Four AAA cells in a toy for children from six must be shut in so that only a tool opens the box, and the screw may not get lost. The datum is the box's centre at its underside. The opening runs from y = -18.4 to the box's end at y = 43, is 55 mm wide, and has its seam at z = 12.3. A fixed cover beyond y = -18.4 has a top wall whose underside is at z = 18.4. The cells lie along y, 11 mm apart, with their tops at z = 14.9 to 15.1. A post with a screw hole ends at z = 12.45 at (0, 39). The screw is 10 mm long with a 3.8 mm head; its upper 6 mm is a 1.5 mm neck, and the rest is 2 mm thread. The outside may reach z = 20. The cells, 11.5 g each, must stay put in a drop. 50,000 a year.

One screw is enough if the other end hooks in: two 6 mm tabs slide under the fixed cover's top wall, and the screw closes the far end. The door is a shell with 1.6 mm walls, moulded in tinted ABS.

The screw stays captive in a 1.2 mm web with a 1.8 mm hole. The 2 mm thread is run through it once; after that the 1.5 mm neck slides freely. Undone, the screw rises 6 - 1.2 = 4.8 mm. Its thread then lies in a 2.6 mm pocket in the door's boss, and its tip is at z = 12.8, clear of the post at 12.45. The door can slide off with its screw. The head sits in a counterbore, below the surface.

Two ribs across the inside end at z = 15.3, just above the largest cell, and hold all four down in a drop. The tool parts at the rim. Its core shuts off under the tabs, so they need no slide.

CAD program (CadQuery, mm):

```python
"""Battery door."""

import cadquery as cq

P = 7  # grid
WEB = 1.2
DRAFT = 0.5
BOX_W, BOX_L, BOX_H, BOX_R, BOX_WALL, BOX_DRAFT = 55, 86, 20, 5, 1.6, 1
LID_SEAM, DOOR_SEAM, SEAM_Y, SEAM_GAP = 9, 12.3, -18.4, 0.15
DOOR_SCREW, DOOR_SEAT, DOOR_BOSS = (0, 39), 18, DOOR_SEAM + SEAM_GAP
CAPTIVE_HOLE = 1.8
THREAD_ROOM = 2.6
SADDLE_D, SADDLE_Z = 10.6, 9.9  # takes the largest cell, 10.5
BAY = (-16.4, 34.2)


def box_body(inset=0):
    """The box's outside above the lid seam, or with an inset the room under the door."""
    body = (
        cq.Workplane("XY", origin=(0, 0, LID_SEAM))
        .rect(BOX_W - 2 * inset, BOX_L - 2 * inset)
        .extrude(BOX_H - inset - LID_SEAM, taper=BOX_DRAFT)
        .edges("|Y and >Z")
        .fillet(BOX_R - inset)
    )
    if not inset:
        body = body.faces("<Y or >Y").edges("not <Z").fillet(0.6)
    return body


def box_part(y0, y1, z0, z1):
    """The space that one of the three shells takes."""
    return cq.Workplane("XY", origin=(-BOX_W, y0, z0)).box(2 * BOX_W, y1 - y0, z1 - z0, centered=False)


under = BOX_H - BOX_WALL
part = (
    box_body()
    .cut(box_body(BOX_WALL))
    .intersect(box_part(SEAM_Y + SEAM_GAP, BOX_L, DOOR_SEAM + SEAM_GAP, BOX_H))
)

# tabs under the lid
for s in (-1, 1):
    tab = cq.Workplane("XY", origin=(s * P, SEAM_Y, under - 0.1 - 1.2)).box(6, 4, 1.2, centered=(True, True, False))
    root = cq.Workplane("XY", origin=(s * P, SEAM_Y + 2, under - 0.1)).box(6, 4 - 2 * SEAM_GAP, 2.4)
    part = part.union(tab).union(root)

# hold the cells down
for s in (-1, 1):
    rib = (
        cq.Workplane("YX", origin=(0, sum(BAY) / 2 + s * 12, under))
        .rect(WEB, 6 * P)
        .extrude(under - (SADDLE_Z + SADDLE_D / 2 + 0.1), taper=1)
    )
    part = part.union(rib)

for radius, end in ((3.7, DOOR_SEAT - WEB), (2.8, DOOR_BOSS)):
    boss = cq.Workplane("YX", origin=(*DOOR_SCREW, under + 0.5)).circle(radius).extrude(under + 0.5 - end, taper=1)
    part = part.union(boss)

thread_room = (
    cq.Workplane("XY", origin=(*DOOR_SCREW, DOOR_BOSS))
    .circle(THREAD_ROOM / 2)
    .extrude(DOOR_SEAT - WEB - DOOR_BOSS, taper=DRAFT)
)
part = (
    part.cut(thread_room)
    .copyWorkplane(cq.Workplane("XY", origin=(0, 0, BOX_H)))
    .pushPoints([DOOR_SCREW])
    .cboreHole(CAPTIVE_HOLE, 2 * 2.6, BOX_H - DOOR_SEAT)
)

label_recess = (
    cq.Workplane("XY", origin=(0, 12.5, BOX_H - 0.5))
    .rect(38.5, 10.5)
    .extrude(1)
    .edges("|Z")
    .fillet(0.5)
)

result = part.cut(label_recess)
```
